- Takes the first knock for the lens of a drone's nose camera.
- Datum: the front end of the lens barrel, z forward.
- The barrel is 9 mm in diameter, has a 0.3 mm bevel round its front edge and stands 5.5 mm out of the camera's face. Its glass is 6.5 mm across and bulges to z = 0.4.
- A view of at least 110° must stay clear.
- The camera tilts between two side walls 14 mm apart, and the protector must pass between them.
- Goes on and comes off by hand, without marking the barrel, and stays on in flight.
- Dry air, dust, and frequent contact with walls and branches. 2,000 a year.

A soft hood that grips the barrel needs neither screw nor glue. In TPU, with a bore of 8.7 mm on a 9 mm barrel, it stretches by 0.3 mm and holds, yet pulls off by hand. A 0.3 mm bevel at the back starts it on the barrel.

A small lip, 0.35 mm wide, stops on the barrel's front end, where the bevel leaves it at most 0.2 mm of flat to bear on, and as little as 0.05 mm if the stretch opens the lip by the full 0.3 mm. Its opening is 8 mm, so it stays off the 6.5 mm glass. From there the rim stands 1.3 mm ahead of the barrel, 0.9 mm beyond the glass, and meets a flat wall first. But so narrow a lip can't be trusted in a hard knock: if it slips over the barrel, the hood slides back 0.9 mm to the camera's face, and the rim is then level with the glass. HOOD_FROM must change from 3.4 to 2.5, so that the hood's back end rests on the camera's face from the start.

Inside, the rim opens at about 62° to each side of the axis, wider than the 55° of a 110° view.

The neck is 12.2 mm across, and the front flares to 13.6 mm for a thicker bumper. That leaves 0.2 mm to each side wall while the hood is loose. On the barrel the stretch swells its outside by up to 0.2 mm, so about 0.1 mm is left on each side, and it still passes. Nothing is undercut, so a plain two-part injection mould makes it.

The model, in CadQuery:

```python
"""Lens protector. z points forward from the hood's back end; the barrel's front end, the brief's datum, lies at z = 4.6.

LENS_END, HOOD_FROM and HOOD_TO are counted from the camera's tilt axis, 8 mm behind the barrel's front end.
"""

import cadquery as cq

GRIP = 0.3  # what is pushed into TPU is this much larger than its hole
LENS_D = 9
LENS_END = 8
HOOD_D, HOOD_NECK_D, HOOD_FROM, HOOD_TO = 13.6, 12.2, 3.4, 9.3

bore, length, lip = (LENS_D - GRIP) / 2, HOOD_TO - HOOD_FROM, LENS_END - HOOD_FROM

# A half section through (radius, z) points, revolved about z.
hood = (
    cq.Workplane("XZ")
    .polyline([
        (bore + 0.3, 0),
        (HOOD_NECK_D / 2 - 0.06, 0),
        (HOOD_NECK_D / 2, length - 2.2),
        (HOOD_D / 2, length - 1.2),
        (HOOD_D / 2, length),
        (HOOD_D / 2 - 0.9, length),
        (bore - 0.35, lip + 0.3),
        (bore - 0.35, lip),
        (bore, lip),
        (bore, 0.3),
    ])
    .close()
    .revolve(360, (0, 0, 0), (0, 1, 0))
)

result = hood
```
